Design the frame of one screw drive, which turns a robot finger or thumb through about 90°. Datum: that pivot; x along it, y to the palm, z to the fingertip.

- Moving fork: 7.2 mm between cheeks, on a 3 mm pivot in two flanged bushes, 4 mm outside. A crank swings beside it at x 3.7 to 5.6.
- Link: 1.9 mm thick, 2 mm pin at y −3.5, z 4.1.
- Screw: x −1.5, y 7.8; bearing 4 × 7 × 2.5 from z −40 up, thrust bearing 4 × 9 × 4 from z −44.2 up, 7 mm collar standing on z −36.3.
- Nut: 8.17 mm wide, must not turn; a lug on its back must stop at z −17.
- Drag link: a clevis 7 mm wide, from the nut to the crank's pin, which is at y 6.6, z 4.6 with the finger straight and swings from −3° to 87° toward the palm; eye 5 mm across.
- Motor: 12 mm, 33 mm long, axis x −1.5, y −3.2, face z −43.5 with the body above it, 4 mm boss, two M1.6 screws 8.2 apart. Gears turn below z −45.4.
- Mounting plate: y 10.8, reaching down to z −32.5 at most.

The next drive is 17 mm away. The nut pulls up to 430 N, 4.1 mm off the screw's axis. Five per hand, 1,000 a year.

The offset pull puts 430 × 4.1 = 1.8 N m on the nut, which must not reach the screw. So the bracket is a guide first: a channel 8.20 mm wide, open toward the mounting plate, with its walls held to 0.012 mm. I mill it from 7075, for strong threads in thin walls.

The body is 14.7 mm wide, inside the 17 mm pitch. Its side walls, a little over 3 mm thick, hold six M1.6 threads and two dowels, and get thinner below the last holes.

Above stands an ear 7 mm wide, with a 2.1 mm slot for the link. A slot behind the screw stops the nut's lug at its top end, and through it the collar's cross pin can be punched out.

The bearing seats are bored from below. The motor plate is 1.5 mm thick, with countersunk screws so that the gears pass 0.4 mm beneath it. Its boss slot is open at the back, so the motor slides in sideways.

The model, in build123d:

```python
"""Knuckle bracket."""

import math
from build123d import *

UP = (Align.CENTER, Align.CENTER, Align.MIN)
DOWN = (Align.CENTER, Align.CENTER, Align.MAX)
FAR = 120  # a cut that runs right through
STROKE = (-3, 87)  # degrees from straight at a knuckle; at the end the pads lie at the palm
TONGUE = 3.5  # half the width of a tongue, and of the bracket's ear
FORK = TONGUE + 0.1  # half the width of the fork that takes it
SLOT = 2.1  # a link's slot
LEAD_IN, NOSE = 0.3, 0.6  # the chamfer where one piece enters another, and that of a tongue's end
PIN = 2
PIN_HEAD = (2.4, 0.5)
PIN_SEAT = 2.95
BUSH = 4
BUSH_PROUD = 0.05
BUSH_FLANGE, BUSH_ROOM = (5.2, 0.5), 5.6
FIRST_ANCHOR = (-3.5, 4.1)
CRANK_PIN = (6.6, 4.6)  # an 8 mm crank
CRANK_X = FORK + 0.1  # the inner face of the crank's side plate
SCREW_X, SCREW_Y = -1.5, 7.8
MODULE = 0.5
TEETH = 22
MOTOR_Y = SCREW_Y - MODULE * TEETH
MOTOR_BOSS = 4
MOTOR_HOLES = 8.2
MOTOR_FACE = -43.5
BODY_LEFT, BODY_RIGHT, BODY_BACK, BODY_FACE, BODY_TOP = -7.8, 6.9, 3.1, 10.8, -8.6
BRIDGE_BACK, BRIDGE_TOP, BRIDGE_UNDER, BRIDGE_BLEND, NECK, UNDER_CRANK = -5.3, -6.2, -10.3, 2.2, 2.6, -7.7
FOOT_TOP, FOOT_FACE, FOOT_END, FOOT_RIGHT = -33.5, 12.2, -45, 4.8
WAIST_LEFT, WAIST, WAIST_RIGHT_TOP = -7, (-39.5, -29.5), -26  # the walls are thinner below their last holes
EAR, EAR_LOBE, EAR_SLOT_END = 4.5, 3, -2.6
GUIDE_LEFT = -4.5
GUIDE_BACK = 4.8
GUIDE_WINDOW = (3.7, -35.9, -17)  # width and ends of a slot behind the screw: its top stops the nut, and the collar's pin is punched out through it
THUMB_STOP = -20  # that slot's top in the bracket of the thumb, which opens less far
LOCK_ROOM = (4.6, 3.7, 4.3)
LOCK_FLOOR = -36.3
SCREW_WAY, RING_RELIEF = 4.3, (5.556, 0.3)  # the web under the collar, and its room for the bearing's inner ring
RADIAL, RADIAL_AT = (4, 7, 2.5), -40  # ball bearing MR74
THRUST, THRUST_AT = (4, 9, 4), -44.2  # thrust ball bearing of the size F4-9M, with a full complement of balls
DRAG_EYE = 2.5
MOUNT_HOLES = [(x, z) for x in (-6.1, 5.3) for z in (-10.6, -14.8, -24)]  # M1.6, in the face
DOWELS = [(-6.1, -27.5), (5.3, -19.3)]
DOWEL_SEAT = 2.02
DOWEL_HOLE_DEEP = 4.6
SIDE_HOLES = [(6.8, -15), (-6, -10.2)]  # M2, in the side of the thumb's bracket
SIDE_LUG, THUMB_BRIDGE_BACK, THUMB_SHOULDER = (1.8, 1.65), -4.4, (6.6, -11.8)  # the second lies in a lug (thickness, radius) beside the encoder; the guide's top is bevelled
THUMB_RELIEF = -1.5  # where the bridge begins to fall away under the segment's foot
MOUNT_TAPPED = 4.6
M1_6 = (1.6, 0.35, 3, 1.1)
M2 = (2, 0.4, 3.8, 1.3)
SINK = 3.6
CLEAR = {1.6: 1.8, 2: 2.2, 2.5: 2.7}


def swung(point, angle):
    """A point (y, z) after bending toward the palm."""
    c, s = math.cos(math.radians(angle)), math.sin(math.radians(angle))
    return point[0] * c + point[1] * s, point[1] * c - point[0] * s


def outline(points, radii=()):
    """A polygon; radii are (corner, radius)."""
    with BuildSketch() as shape:
        with BuildLine():
            Polyline(*points, close=True)
        make_face()
        for corner, radius in radii:
            fillet(shape.vertices().sort_by_distance((*points[corner], 0))[0], radius)
    face = shape.face()
    return face if face.normal_at().Z > 0 else -face


def belt(*circles):
    """The outline drawn tight round circles (centre, radius) that are listed counter-clockwise."""
    runs = []
    for (a, ra), (b, rb) in zip(circles, circles[1:] + circles[:1]):
        turn = math.atan2(b[1] - a[1], b[0] - a[0]) - math.acos((ra - rb) / math.dist(a, b))
        out = Vector(math.cos(turn), math.sin(turn))
        runs.append((Vector(*a) + out * ra, Vector(*b) + out * rb))
    edges = []
    for (p, q), (following, _) in zip(runs, runs[1:] + runs[:1]):
        edges += [Edge.make_line(p, q), Edge.make_tangent_arc(q, (q - p).normalized(), following)]
    return Face(Wire(edges))


def box(x, y, z):
    """A block between two values of x, of y and of z."""
    return Solid.make_box(x[1] - x[0], y[1] - y[0], z[1] - z[0], Plane((x[0], y[0], z[0])))


def across(face, x0=-FAR, x1=FAR):
    """An outline in (y, z), drawn along x."""
    return Solid.extrude(Plane.YZ.offset(x0) * face, (x1 - x0, 0, 0))


def through(face, y0=-FAR, y1=FAR):
    """An outline in (x, z), drawn along y."""
    return Solid.extrude(Plane.XZ.offset(-y0) * face, (0, y1 - y0, 0))


def on_side(x, point, way=1):
    """A place on a face at x; its z points out of that face."""
    return Location(Plane((x, *point), x_dir=(0, 0, 1), z_dir=(way, 0, 0)))


def on_face(y, point, way=1):
    """A place (x, z) on a face at y; its z points out of that face."""
    return Location(Plane((point[0], y, point[1]), x_dir=(1, 0, 0), z_dir=(0, way, 0)))


def pin_head(diameter):
    return diameter + PIN_HEAD[0] - PIN


def pin_hole(diameter=PIN, depth=FAR):
    """From the head's seat."""
    Cylinder(diameter / 2, depth, align=DOWN, mode=Mode.SUBTRACT)
    Cylinder(pin_head(diameter) / 2 + 0.1, 8, align=UP, mode=Mode.SUBTRACT)


def nose(z):
    """The two wedges that give a tongue, which ends at z, its lead-in."""
    out = math.copysign(1, z)
    return [through(outline([(x * (TONGUE - 2 * NOSE), z + out * NOSE), (x * (TONGUE + NOSE), z + out * NOSE), (x * (TONGUE + NOSE), z - out * 2 * NOSE)])) for x in (1, -1)]


def tongue_holes(lever):
    """The bore of a tongue's two bushes, with their flanges' seats, and its link pin's hole."""
    with Locations(*[on_side(way * (TONGUE + BUSH_PROUD - BUSH_FLANGE[1]), (0, 0), way) for way in (1, -1)]):
        CounterSinkHole(BUSH / 2, BUSH / 2 + LEAD_IN, TONGUE, 90)
        Cylinder(BUSH_ROOM / 2, 1, align=UP, mode=Mode.SUBTRACT)
    with Locations(on_side(PIN_SEAT, lever)):
        pin_hole()


def motor_screw_places():
    return [Pos(SCREW_X + way * MOTOR_HOLES / 2, MOTOR_Y, FOOT_END) * Rot(180, 0, 0) for way in (-1, 1)]


thumb = False

left, right, rear = BODY_LEFT, BODY_RIGHT, THUMB_BRIDGE_BACK if thumb else BRIDGE_BACK
shoulder = [(BODY_FACE, THUMB_SHOULDER[1]), (THUMB_SHOULDER[0], BODY_TOP)] if thumb else [(BODY_FACE, BODY_TOP)]
side = [(NECK, BODY_TOP), (NECK, BRIDGE_TOP), (rear, BRIDGE_TOP), (rear, BRIDGE_UNDER), (BODY_BACK, BRIDGE_UNDER),
        (BODY_BACK, MOTOR_FACE), (MOTOR_Y, MOTOR_FACE), (MOTOR_Y, FOOT_END), (FOOT_FACE, FOOT_END), (FOOT_FACE, FOOT_TOP), (BODY_FACE, FOOT_TOP), *shoulder]
ear = belt(((0, 0), EAR), (FIRST_ANCHOR, EAR_LOBE), ((rear + 1, BRIDGE_TOP - 0.3), 1), ((NECK - 1, BRIDGE_TOP - 0.3), 1))
half, back, high = LOCK_ROOM
with BuildPart() as bracket:
    add(across(outline(side, [(0, 2), (4, BRIDGE_BLEND), (5, 1), (10, 1)]), left, right))
    add(across(ear, -TONGUE, TONGUE))
    add(box((FOOT_RIGHT, FAR), (-FAR, FAR), (-FAR, WAIST_RIGHT_TOP)), mode=Mode.SUBTRACT)
    add(box((-FAR, WAIST_LEFT), (-FAR, FAR), WAIST), mode=Mode.SUBTRACT)
    add([box((TONGUE, FAR), (-FAR, 0), (BRIDGE_UNDER - 1, 0)), box((TONGUE, FAR), (-FAR, FAR), (UNDER_CRANK, 0))], mode=Mode.SUBTRACT)
    with Locations((SCREW_X, MOTOR_Y, FOOT_END)):
        Cylinder(SCREW_X - left - 0.1, MOTOR_FACE - FOOT_END, align=UP)
    # The nut's guide, which the mounting plate closes, and the room for the lock collar.
    add(through(outline([(GUIDE_LEFT, 0), (GUIDE_LEFT, LOCK_FLOOR + 2), (CRANK_X, LOCK_FLOOR + 2), (CRANK_X, 0)], [(1, 1), (2, 1)]), GUIDE_BACK, FAR), mode=Mode.SUBTRACT)
    with Locations(on_side(0, swung(CRANK_PIN, STROKE[1]))):  # room for the clevis at the end of its stroke
        Hole(DRAG_EYE + 0.25, FAR)
    add(box((-SLOT / 2, SLOT / 2), (-FAR, FAR), (EAR_SLOT_END, FAR)), mode=Mode.SUBTRACT)
    with BuildSketch(on_face(SCREW_Y - back, (SCREW_X, LOCK_FLOOR + high / 2))):
        RectangleRounded(2 * half, high, 1.05)
    extrude(amount=FAR, mode=Mode.SUBTRACT)
    wide, low, top = GUIDE_WINDOW
    top = THUMB_STOP if thumb else top
    with BuildSketch(on_face(0, (SCREW_X, (low + top) / 2))):
        RectangleRounded(wide, top - low, 1.05)
    extrude(amount=SCREW_Y, mode=Mode.SUBTRACT)
    # Bearing seats, from below: MR74 in a 7 H7 bore, and the thrust bearing's washer on the face under it.
    with Locations((SCREW_X, SCREW_Y, FOOT_END)):
        Cylinder(SCREW_WAY / 2, LOCK_FLOOR - FOOT_END + 1, align=UP, mode=Mode.SUBTRACT)
        Cylinder(RING_RELIEF[0] / 2, RADIAL_AT + RADIAL[2] + RING_RELIEF[1] - FOOT_END, align=UP, mode=Mode.SUBTRACT)
        Cylinder(RADIAL[1] / 2, RADIAL_AT + RADIAL[2] - FOOT_END, align=UP, mode=Mode.SUBTRACT)
        Cylinder(THRUST[1] / 2 + 0.15, THRUST_AT + THRUST[2] - FOOT_END, align=UP, mode=Mode.SUBTRACT)
    with BuildSketch(Plane.XY.offset(FOOT_END)):
        with Locations((SCREW_X, SCREW_Y + 1.5)):
            RectangleRounded(6, 13.6, 1.65)
    extrude(amount=THRUST_AT + THRUST[2] - FOOT_END, mode=Mode.SUBTRACT)
    with BuildSketch(Plane.XY.offset(FOOT_END)):  # the motor slides in from the back
        with Locations((SCREW_X, MOTOR_Y - 5)):
            SlotCenterToCenter(10, MOTOR_BOSS + 0.06, rotation=90)
    extrude(amount=2, mode=Mode.SUBTRACT)
    with Locations(*motor_screw_places()):
        CounterSinkHole(CLEAR[1.6] / 2, SINK / 2, 2, 90)
    add(nose(FIRST_ANCHOR[1] + EAR_LOBE), mode=Mode.SUBTRACT)
    tongue_holes(FIRST_ANCHOR)
    if thumb:
        (thick, radius), (near, far) = SIDE_LUG, SIDE_HOLES
        add(across(belt((far, radius), ((rear + 0.4, BRIDGE_TOP - radius - 0.2), radius)), left, left + thick))
        add(across(outline([(THUMB_RELIEF, BRIDGE_TOP), (NECK + 2, BODY_TOP), (NECK + 2, 0), (THUMB_RELIEF, 0)]), -FAR, -TONGUE), mode=Mode.SUBTRACT)
        with Locations(on_side(left, near, -1)):
            Hole(M2[0] / 2, GUIDE_LEFT - left)
        with Locations(on_side(left, far, -1)):
            Hole(M2[0] / 2, thick)
    else:
        add(box((-FAR, -TONGUE), (-FAR, 0), (BRIDGE_UNDER - 1, 0)), mode=Mode.SUBTRACT)
        with Locations(*[on_face(BODY_FACE, point) for point in DOWELS]):
            Hole(DOWEL_SEAT / 2, DOWEL_HOLE_DEEP)
        with Locations(*[on_face(BODY_FACE, point) for point in MOUNT_HOLES]):
            Hole(M1_6[0] / 2, MOUNT_TAPPED)

result = bracket.part
```
